A classroom robot of 10.7 kg drives on two wheels, each of which needs a tread.

- Hub: the seat is 21 mm wide and tapers from 117.55 mm at its inner end to 118.0 at the outer, where a 122 mm lip stops the tread. It is slid on from the inner side.
- The hub's axis runs 65 mm above the floor.
- The battery tray's edge is 1.5 mm from the inner end of the seat.
- Each wheel carries about 33 N and passes up to 1.75 N m.
- It must climb a 15 mm step, which from a standstill takes a friction coefficient of 0.83.
- It runs on smooth floors and carpet, indoors, and should be quiet and leave the hub free of knocks.
- 1,600 are needed a year.

Grip decides the material. Natural rubber comes closest to the friction that the step asks for, and it is quiet on hard floors. The ring is moulded and cured in a two-part mould that parts at the middle of the tread.

On the hub the outside is about 130 mm, twice the axle's height, which leaves about 6 mm of rubber over the hub to soften knocks. The bore follows the seat's taper, but moulded rubber of this size varies by some 0.7 mm either way: with 0.05 mm to spare for adhesive, a tyre could sit up to 0.75 mm loose, too slack for a sound bond. Bore and outside are therefore both moulded 1.5 mm smaller in diameter than that, the bore at 116.1 mm widening to 116.55 and the outside at 128.5. Every tyre then stretches tight on to the seat, by 0.75 to 2.15 mm, and its outside comes back to about 130 mm. At full torque the bond carries 1,750 / 59 = 30 N, spread over some 7,800 mm², which is next to nothing.

The ring is exactly as wide as the seat, 21 mm, so it keeps its distance from the tray. Both outer edges are rounded by 4 mm: they ride up on sills and carpet edges when the robot turns on the spot, and 13 mm of flat tread remains.

The model, in FreeCAD:

```python
"""Tyre."""

import FreeCAD as App
import Part
from FreeCAD import Vector

WHEEL_D = 130
RIM_D = 118
TYRE_W = 21
STRETCH = 1.5  # bore and outside are moulded so much smaller, so that every tyre sits tight on the hub

bore, outside = RIM_D - STRETCH, WHEEL_D - STRETCH
tyre = Part.makeCylinder(outside / 2, TYRE_W)
tyre = tyre.cut(Part.makeCone((bore - 0.4) / 2, (bore + 0.05) / 2, TYRE_W))
rims = [e for e in tyre.Edges
        if isinstance(e.Curve, Part.Circle) and abs(e.Curve.Radius - outside / 2) < 1e-4]
tyre = tyre.makeFillet(4, rims)

result = tyre
Part.show(result)
```
